We need 600 side members a year for the 3,048 mm roller bed of an indoor tote conveyor, usable left or right. Measured from the drive end and the middle height, each holds twenty 11.11 mm hexagon axles 35 mm up, from 57.15 mm on at 152.4 mm pitch, resettable in 38.1 mm steps, and four crossbraces 25 mm down, each on two M10 bolts 76.2 mm apart, centred 190.5 and 1,066.8 mm from either end; 54 mm down and 22.2 mm outside the inner face come M10 bolts for the end plates (76.2 and 228.6 from either end), starter (381, 438.15), return roller (1,447.8, 1,504.95) and leg (1,600.2, 1,752.6), and a cable (279.4, 2,768.6). The inner faces stand 457.2 mm apart with 48.3 mm rollers between, the belt's underside is 59 mm up, and goods load each side with 1.75 N/mm on spans up to 1,880 mm.

Bending over the longest span decides the section: 1.75 × 1,880² / 8 = 773 N m. A channel 108 mm high and 41.3 mm deep, folded from 3.04 mm S235 sheet, keeps about 14,300 mm³ beside its holes, so the stress is 54 MPa.

Both flanges point outward. Turned inward, the upper one would lie 16 to 19 mm above the axles, where the rollers reach 24 mm. Its top stays 5 mm under the belt.

The laser cuts every hole with the outline, so no dies are needed. Eighty hexagon holes at 38.1 mm pitch allow the rollers to be moved. They are 11.5 mm across flats, which leaves the axles 0.4 mm of play and still stops them turning.

The holes in the lower flange are mirrored about the middle. One piece, turned end for end, therefore fits either side, and the holes that one side doesn't use stay empty.

The model, in build123d:

```python
"""Side channel. The same end for end, so that one piece serves both sides.

x runs along the bed from the middle of its length, y up from the middle height, and z outward from the inner face.
"""

from collections import namedtuple
from build123d import *

INCH = 25.4
LEFT, RIGHT = 1, -1
SIDES = (RIGHT, LEFT)
GAUGE = 3.04  # 11 gauge
BEND = 2 * GAUGE  # outside radius
HOLE_M10 = 11
BED_L = 120 * INCH
CHANNEL_H = 108
TOP_V, BOTTOM_V = CHANNEL_H / 2, -CHANNEL_H / 2
FLANGE_W = 1.625 * INCH
BOLT_OUT = 0.875 * INCH  # the line of the holes in all flanges
AXLE_V = 35
HEX_PITCH = 1.5 * INCH
HEX_PLAY = 0.4  # hex roller frame: holes of 11.5 for the 7/16 in axle
LEDGE_BOLTS = (3 * INCH, 9 * INCH)  # from each end of the bed
STARTER_BOLTS = (15 * INCH, 17.25 * INCH)
HANGER_BOLTS = (57 * INCH, 59.25 * INCH)
SPARE_HOLES = (11 * INCH, 42.75 * INCH, 45 * INCH, 51 * INCH)
BRACE_Y = (7.5 * INCH, 42 * INCH, BED_L - 42 * INCH, BED_L - 7.5 * INCH)
BRACE_V, BRACE_BOLTS = -25, 3 * INCH
Roller = namedtuple("Roller", "d wall length hexagon axle cup race spring wire free")
CARRIER = Roller(48.3, 1.7, 17.5 * INCH, 7 / 16 * INCH, 19.5 * INCH, 1.78 * INCH, 19, 16.4, 1.4, 50)
ABOUT_Y = (90, 0, 0)


def flange(start, end, height, t=GAUGE, past=(0, 0), angle=90):
    """A bend and its leg. The web lies on z = 0 to the left of the edge from start to end; stood upright, the leg rises to height, and it runs past the bend's two ends."""
    start, end = Vector(start), Vector(end)
    along, length = (end - start).normalized(), (end - start).length
    section = Plane(origin=end, x_dir=along.cross(Vector(0, 0, 1)), z_dir=-along)
    knee = Pos(0, 2 * t) * Rot(0, 0, angle - 90)
    with BuildPart() as bent:
        with BuildSketch(section):
            with Locations((0, 2 * t)):
                Circle(2 * t)
                Circle(t, mode=Mode.SUBTRACT)
            Rectangle(2 * t, 2 * t, align=Align.MIN, mode=Mode.INTERSECT)
            with Locations(knee):
                Rectangle(3 * t, 3 * t, align=Align.MIN, mode=Mode.SUBTRACT)
        extrude(amount=length)
        with BuildSketch(section.offset(-past[1])):
            with Locations(knee * Pos(t, 0)):
                Rectangle(t, height - 2 * t, align=Align.MIN)
        extrude(amount=length + sum(past))
    return bent.part


def pins(d, length, points, rotation=(0, 0, 0)):
    """Cylinders about these points: the holes through flanges."""
    with BuildPart() as rods:
        with Locations(*points):
            Cylinder(d / 2, length, rotation=rotation)
    return rods.part


def flange_holes(along, v):
    """Bolt holes in a frame flange whose outer face lies at height v."""
    return pins(HOLE_M10, 2 * BEND, [(y, v, BOLT_OUT) for y in along], ABOUT_Y)


half = BED_L / 2
from_end = (*LEDGE_BOLTS, *STARTER_BOLTS, *HANGER_BOLTS, *SPARE_HOLES)
with BuildPart() as channel:
    with BuildSketch():
        Rectangle(BED_L, CHANNEL_H - 2 * BEND)
        with Locations((0, AXLE_V)), GridLocations(HEX_PITCH, 0, round(BED_L / HEX_PITCH), 1):
            RegularPolygon((CARRIER.hexagon + HEX_PLAY) / 2, 6, major_radius=False, mode=Mode.SUBTRACT)
        with Locations(*[(y - half, BRACE_V) for y in BRACE_Y]), GridLocations(BRACE_BOLTS, 0, 2, 1):
            Circle(HOLE_M10 / 2, mode=Mode.SUBTRACT)
    extrude(amount=GAUGE)
    add(flange((half, TOP_V - BEND), (-half, TOP_V - BEND), FLANGE_W))
    add(flange((-half, BOTTOM_V + BEND), (half, BOTTOM_V + BEND), FLANGE_W))
    add(flange_holes([s * (half - y) for y in from_end for s in SIDES], BOTTOM_V), mode=Mode.SUBTRACT)

result = channel.part
```
